The moving blade of bypass pruning shears slices live stems up to 20 mm and is replaced when worn. Take the pivot axis and the flat rubbing face as datum, with x toward the handles and y toward the spine: a carrier supports the blade 3 mm behind that face, an 11.04 mm bush passes through it at the pivot, and 3 mm pins enter it by 2 mm at (-25.7, 5.2), (-8.8, 5.1) and (5.9, -8.4). The front pin is to take the drive, 30 N m at most. When shut, the edge must lie past the fixed hook's edge, an arc of 40.7 mm radius about (-33, 35) whose tip is at x = -62, with the point hidden behind the hook, even when a hard squeeze turns the blade 2.5° further. The jaws open 39°, until the blade meets a face on the other handle that then lies radially at 61° from x. Sap and rain are constant; 50,000 a year, plus spares.

A spare that users buy often should be a flat piece, so the blade is blanked from tool steel O1, reamed, hardened to 55 to 56 HRC and ground to the 3 mm that the carrier leaves.

Its edge is an arc of 48 mm radius about (-25.5, 36.5). Against the hook's hollow arc it slices from the throat outward. The bevel is 22° on the carrier's side, which leaves the rubbing face flat. The last 0.5 mm is honed at 30°, a little blunter but harder to chip.

The front pin is 26.2 mm out, so it pushes with 30,000 / 26.2 = 1,145 N, about 190 MPa on 3 × 2 mm. Its hole is 3.05 mm and the other two are 3.1 mm, so those stay unloaded.

The spine ends in a radial shoulder at 100°. Turned back by 39° it lies flat on the stop at 61°. Near the tip the spine drops, to hide the point behind the hook.

The part in FreeCAD (millimetres):

```python
"""Blade."""

import math
import FreeCAD as App
import Part
from FreeCAD import Vector


def polar(radius, angle, centre=(0, 0)):
    return centre[0] + radius * math.cos(math.radians(angle)), centre[1] + radius * math.sin(math.radians(angle))


blade_t, blade_hole = 3, 11.1
blade_centre, blade_r = (-25.5, 36.5), 48  # the cutting edge's arc
blade_tip, blade_neck = 225, 284  # where the edge begins and ends on that arc
spine_end, spine_r = (-58.5, 4.3), 2  # from here the point drops behind the hook, which covers it from shut to 2.5° further, when squeezed
blade_bevel, blade_land = 22, 0.1  # as ground
hone_angle, blade_edge = 30, 0.01  # the land is honed away to this edge
heel_centre, heel_r = (0.6, -2.2), 11.5
shoulder_r, shoulder_angle = 13.9, 100  # the spine ends in a flat that points at the pivot
pins = [(-25.7, 5.2), polar(10.2, 150), polar(10.2, -55)]
pin_holes = [3.05, 3.1, 3.1]  # the front pin and the bush drive the blade


def radial(centre, angle):
    """The upright plane through centre, with x toward angle."""
    rotation = App.Rotation(Vector(*polar(1, angle), 0), Vector(0, 0, 1), Vector(*polar(1, angle - 90), 0), "XYZ")
    return App.Placement(Vector(*centre, 0), rotation)


def blade_blank():
    shoulder = polar(shoulder_r, shoulder_angle)
    tip = polar(blade_r, blade_tip, blade_centre)
    edge_end = blade_neck + 8
    heel = Part.makeCylinder(heel_r, blade_t, Vector(*heel_centre, -blade_t))
    arc = Part.Arc(
        Vector(*tip, 0),
        Vector(*polar(blade_r, (blade_tip + edge_end) / 2, blade_centre), 0),
        Vector(*polar(blade_r, edge_end, blade_centre), 0),
    ).toShape()
    back = Part.makePolygon(
        [Vector(*p, 0) for p in (polar(blade_r, edge_end, blade_centre), (0, 0), shoulder, spine_end, tip)]
    )
    outline = Part.Wire([arc] + back.Edges)
    blank = Part.Face(outline).extrude(Vector(0, 0, -blade_t)).fuse(heel).removeSplitter()
    for near, radius in ((tip, 0.3), (spine_end, spine_r), (shoulder, 1), (polar(9, shoulder_angle), 1), ((-9, -8), 3)):
        middle = Vector(*near, -blade_t / 2)
        corner = min(blank.Edges, key=lambda edge: edge.CenterOfMass.distanceToPoint(middle))
        blank = blank.makeFillet(radius, [corner])
    return blank


blade = blade_blank()

# the bevel and the honed facet, on the side away from the hook
for angle, left in ((blade_bevel, blade_land), (hone_angle, blade_edge)):
    run = blade_t / math.tan(math.radians(angle))
    section = Part.makePolygon(
        [
            Vector(blade_r - run, -left - blade_t, 0),
            Vector(blade_r + run, -left - blade_t, 0),
            Vector(blade_r + run, blade_t - left, 0),
            Vector(blade_r - run, -left - blade_t, 0),
        ]
    )
    section.Placement = radial(blade_centre, blade_tip - 10)
    ground = Part.Face(section).revolve(Vector(*blade_centre, 0), Vector(0, 0, 1), blade_neck - blade_tip + 10)
    blade = blade.cut(ground)

blade = blade.cut(Part.makeCylinder(blade_hole / 2, blade_t, Vector(0, 0, -blade_t)))
for at, d in zip(pins, pin_holes):
    blade = blade.cut(Part.makeCylinder(d / 2, blade_t, Vector(*at, -blade_t)))

result = blade.removeSplitter()
Part.show(result)
```
